To fix the shift cable on a derailleur, a fitter tightens this bolt to 5 to 7 N m with the same 5 mm hexagon key that fits the mounting bolt. Under its head lies a washer 2 mm thick with a 5.2 mm hole, which the cable can lift by 0.7 mm; below the washer the link is tapped M5 x 0.8 for a depth of 4 mm. It is undone whenever the cable is changed, stands in the open in rain and salt, and is needed 300,000 times a year.

Washer and thread take up 6 mm, or 6.7 mm with the cable in place. A length of 7 mm under the head therefore always fills the thread.

At 7 N m the bolt pulls with about 7 / (0.2 x 0.005) = 7 kN. On the M5 stress area of 14.2 mm² that is 490 MPa, about half the yield strength of class 10.9, so repeated tightening does the bolt no harm.

A 5 mm key is large for M5, so the head is tall: 5.5 mm, with a socket 3.5 mm deep. It tapers from 9.8 mm at its flange to about 8 mm at the top. Below the rounded rim, over 1 mm of wall remains at the socket's corners. The wide flange spreads the load on the washer. The bolt is cold headed in two blows from 23MnB4, thread rolled, hardened and plated with black zinc.

The part in FreeCAD (millimetres):

```python
"""Clamp bolt."""

import math

import FreeCAD as App
import Part
from FreeCAD import Vector

BOLT_D = 5
BOLT_PITCH = 0.8
KEY_PLAY = 0.06  # sockets for hexagon keys, ISO 2936
CLAMP_L, CLAMP_HEAD_H, CLAMP_KEY, CLAMP_SOCKET = 7, 5.5, 5, 3.5
CLAMP_HEAD = [(4.9, 0), (4.9, 1.2), (4, CLAMP_HEAD_H), (0, CLAMP_HEAD_H)]


def turned(corners):
    """The round body with this half section in (r, z)."""
    points = [Vector(r, 0, z) for r, z in corners]
    face = Part.Face(Part.makePolygon(points + points[:1]))
    return face.revolve(Vector(0, 0, 0), Vector(0, 0, 1), 360)


def hexagon(key, top, depth):
    """The socket for a hexagon key."""
    r = (key + KEY_PLAY) / 2 / math.cos(math.pi / 6)
    points = [Vector(r * math.cos(i * math.pi / 3), r * math.sin(i * math.pi / 3), top) for i in range(6)]
    return Part.Face(Part.makePolygon(points + points[:1])).extrude(Vector(0, 0, -depth))


def thread_blank(d, pitch):
    """The radius on which a thread is rolled."""
    return (d - 0.65 * pitch) / 2


def threaded_end(d, pitch, length, runout):
    """Half section of a shank with a rolled thread, up to its shoulder."""
    return [(d / 2, -length), (d / 2, -runout), (thread_blank(d, pitch), -runout), (thread_blank(d, pitch), 0)]


bolt = turned([(0, -CLAMP_L), *threaded_end(BOLT_D, BOLT_PITCH, CLAMP_L, 1), *CLAMP_HEAD])
rim = [e for e in bolt.Edges if all(abs(v.Z - CLAMP_HEAD_H) < 1e-6 for v in e.Vertexes)]
bolt = bolt.makeFillet(0.7, rim)
bolt = bolt.cut(hexagon(CLAMP_KEY, CLAMP_HEAD_H, CLAMP_SOCKET))

result = bolt
Part.show(result)
```
